Pan and tilt of the camera head use the same gear wheel, 60 a year. It must halve the speed of a small stepper, whose acetal pinion has 19 teeth of module 0.5 and is 6 mm wide. The centres are 14.3 mm apart, which includes 0.05 mm of extra play.

The wheel sits on the end of a 12 mm hollow shaft with a flat 5.5 mm from its axis. It has 12 mm of shaft. In pan, that reaches up to a bearing's inner ring of 14.9 mm outside diameter, which it must hold in place. A fixed lip with a 15.5 mm bore stands 0.4 to 1.9 mm from that ring.

The output torque is 34 mN m. If someone lifts the robot by its head, the wheel must catch under the lip with 69 N. No grease can be renewed. It has to come off for service.

Half speed from 19 teeth means 38, with a tip diameter of 20 mm. At 34 mN m the teeth carry only 3.6 N, so 5 mm of face is ample, and the 6 mm pinion covers it with some axial error. Brass C360 runs dry against acetal and cuts cleanly. The blank is turned and reamed, then hobbed on its own bore so that the teeth run true.

The wheel is 12 mm long and fills the shaft's end. Beside the teeth is a 17.5 mm hub, which steps down to 14.5 mm for the last 2.3 mm. That nose passes the lip and presses on the inner ring alone. The step stays 0.4 mm short of the lip and catches it when the head is lifted: 69 N on 52 mm² is 1.3 MPa.

An M3 set screw in the hub, 7 mm from the toothed end, bears on the shaft's flat. Its grip must also carry the lift, which is to be tested.

The part in FreeCAD (millimetres):

```python
"""Gear. Its z runs from the toothed end; in pan, the bearing's inner ring lies at z = 12."""

import math
import FreeCAD as App
import Part
from FreeCAD import Vector


def polar(r, angle):
    return Vector(r * math.cos(math.radians(angle)), r * math.sin(math.radians(angle)), 0)


MODULE = 0.5
GEAR_TEETH = 38
BACKLASH = 0.04
GEAR_W, GEAR_L, GEAR_SCREW_Z, GEAR_TIP_R = 5, 12, 7, MODULE * (GEAR_TEETH / 2 + 1)
GEAR_OUTSIDE = [(GEAR_TIP_R, 0), (GEAR_TIP_R, GEAR_W), (8.75, GEAR_W), (8.75, GEAR_L - 2.3), (7.25, GEAR_L - 2.3), (7.25, GEAR_L)]
GEAR_INSIDE = [(6, 0), (6, GEAR_L - 0.3), (6.3, GEAR_L)]


def section(outside, inside):
    """Half the section of a turned piece, from its (r, z) lines."""
    points = [Vector(r, 0, z) for r, z in outside + inside[::-1]]
    return Part.Face(Part.makePolygon(points + points[:1]))


def spline(points):
    curve = Part.BSplineCurve()
    curve.interpolate(points)
    return curve.toShape()


def teeth(count):
    """Involute teeth of 20 degrees; one lies on +x."""
    pitch_r = MODULE * count / 2
    base_r, root_r, tip_r = pitch_r * math.cos(math.radians(20)), pitch_r - 1.25 * MODULE, pitch_r + MODULE

    def half_angle(r):
        involute = [math.tan(a) - a for a in (math.radians(20), math.acos(base_r / max(r, base_r)))]
        return math.degrees((math.pi * MODULE - 2 * BACKLASH) / (4 * pitch_r) + involute[0] - involute[1])

    edges = []
    for k in range(count):
        middle = 360 * k / count
        rise, fall = ([polar(r, middle + s * half_angle(r)) for r in (root_r, pitch_r - MODULE / 2, pitch_r, tip_r)] for s in (-1, 1))
        edges += [
            spline(rise),
            Part.LineSegment(rise[-1], fall[-1]).toShape(),
            spline(fall[::-1]),
            Part.LineSegment(fall[0], polar(root_r, middle + 360 / count - half_angle(root_r))).toShape(),
        ]
    return Part.Face(Part.Wire(edges))


gear = teeth(GEAR_TEETH).extrude(Vector(0, 0, GEAR_L))
turned = section([(r + (r == GEAR_TIP_R), z) for r, z in GEAR_OUTSIDE], GEAR_INSIDE)
gear = gear.common(turned.revolve(Vector(0, 0, 0), Vector(0, 0, 1), 360))
gear = gear.cut(Part.makeCylinder(1.5, GEAR_TIP_R, Vector(0, 0, GEAR_SCREW_Z), Vector(1, 0, 0)))

result = gear.removeSplitter()
Part.show(result)
```
